Two arms, 50 a year, carry the lid of a vacuum chamber on a 12 mm pin in bronze bushes of 14 mm outside diameter. Measured from the pin's axis with the lid shut, the lid's top lies 6 mm higher and has M6 threads 65 and 83 mm forward; a gas spring, on a pin with an M8 thread 38 mm forward and 17 mm up, pushes up with 609 N while the hinge pin holds the arm down with 490 N. After 75° the arm must land on a fixed 8 mm stop pin whose centre, seen in the arm's own frame at that moment, lies 20 mm behind and 4 mm below the axis, and on the way it must push back by at least 2 mm a switch roller of 4 mm radius that bears on it from 45° below the rear-to-front line, on the front side.

One milled plate can do all four jobs, so I cut the arm from 16 mm thick 304 in profile and drill it from the side and from above. Stainless needs no coating where stop pin and roller rub.

The foot lies on the lid, 22 mm high, with two M6 screws sunk 9 mm. The worst section is at the nearer screw: 490 × 65 − 609 × 27 = 15.4 N m, at most about 32 MPa even if the lid gave no support.

Behind the axis, a heel with a flat underside level with the axis reaches 25 mm back and meets the stop pin squarely. Below the bush the arm is a cam of 16 mm radius with a flat 12 mm from the axis. Shut, the roller rests against the flat with its centre at 17.7 mm; as the lid rises it climbs to 20 mm, a stroke of 2.3 mm.

The part in build123d (millimetres):

```python
"""Hinge arm."""

from math import acos, cos, degrees, radians, sin
from build123d import *

MIDDLE = [(0, 0)]
CUT = Mode.SUBTRACT


def polar(radius, *angles):
    return [(radius * cos(radians(a)), radius * sin(radians(a))) for a in angles]


def on_top(points, z):
    return [Pos(x, y, z) for x, y in points]


CAP_HEAD = {3: (5.5, 3, 2.5), 4: (7, 4, 3), 5: (8.5, 5, 4), 6: (10, 6, 5), 8: (13, 8, 6)}
CLEAR = {2: 2.4, 2.5: 2.9, 3: 3.4, 4: 4.5, 5: 5.5, 6: 6.6, 8: 9}
RIM_Z = 238
LID_T = 12
LID_Z = RIM_Z + LID_T
HINGE_Y = 200
HINGE_Z = 244
HINGE_PIN_D = 12
ARM_T = 16
ARM_H = 22
ARM_SCREW_YS, ARM_SCREW_SINK = (117, 135), 9
STRUT_Y = 162
STRUT_HEAD_Z = 261
STRUT_THREAD = 8
CAM_R = 16
CAM_FLAT = 12
CAM_FLAT_ANGLE = 200


def disc(d, z0, z1, at=MIDDLE, mode=Mode.ADD):
    with Locations(*at), Locations((0, 0, (z0 + z1) / 2)):
        Cylinder(d / 2, abs(z1 - z0), mode=mode)


def bore(d, z0, z1, at=MIDDLE):
    disc(d, z0, z1, at, CUT)


def counterbored(thread, depth, room, at):
    """A clearance hole under the seat of a cap screw, with room for the head above it."""
    bore(CLEAR[thread], -depth, 0, at)
    bore(CAP_HEAD[thread][0] + 1, 0, room, at)


# The origin lies on the hinge's axis; the heel lands on the stop pin, and the cam drives the hinge switch open as the lid rises
foot, toe, rim = LID_Z - HINGE_Z, ARM_SCREW_YS[0] - 9 - HINGE_Y, STRUT_Y - 8 - HINGE_Y
top, side = foot + ARM_H, Location(Plane.YZ)
half = degrees(acos(CAM_FLAT / CAM_R))
root, nose = (CAM_FLAT / cos(radians(CAM_FLAT_ANGLE)), 0), *polar(CAM_R, CAM_FLAT_ANGLE + half)
with BuildPart() as arm:
    with BuildSketch(Plane.YZ) as outline:
        with BuildLine():
            Polyline((CAM_R, 0), (25, 0), (25, 10), (-20, top), (toe, top), (toe, foot), (rim, foot), root, nose)
            ThreePointArc(nose, (0, -CAM_R), (CAM_R, 0))
        make_face()
        fillet(outline.vertices(), 3)
    extrude(amount=ARM_T / 2, both=True)
    bore(HINGE_PIN_D + 2, -ARM_T, ARM_T, [side])
    bore(STRUT_THREAD, -ARM_T, ARM_T, [side * Pos(STRUT_Y - HINGE_Y, STRUT_HEAD_Z - HINGE_Z)])
    counterbored(6, ARM_H, ARM_H, on_top([(0, y - HINGE_Y) for y in ARM_SCREW_YS], top - ARM_SCREW_SINK))

result = arm.part
```
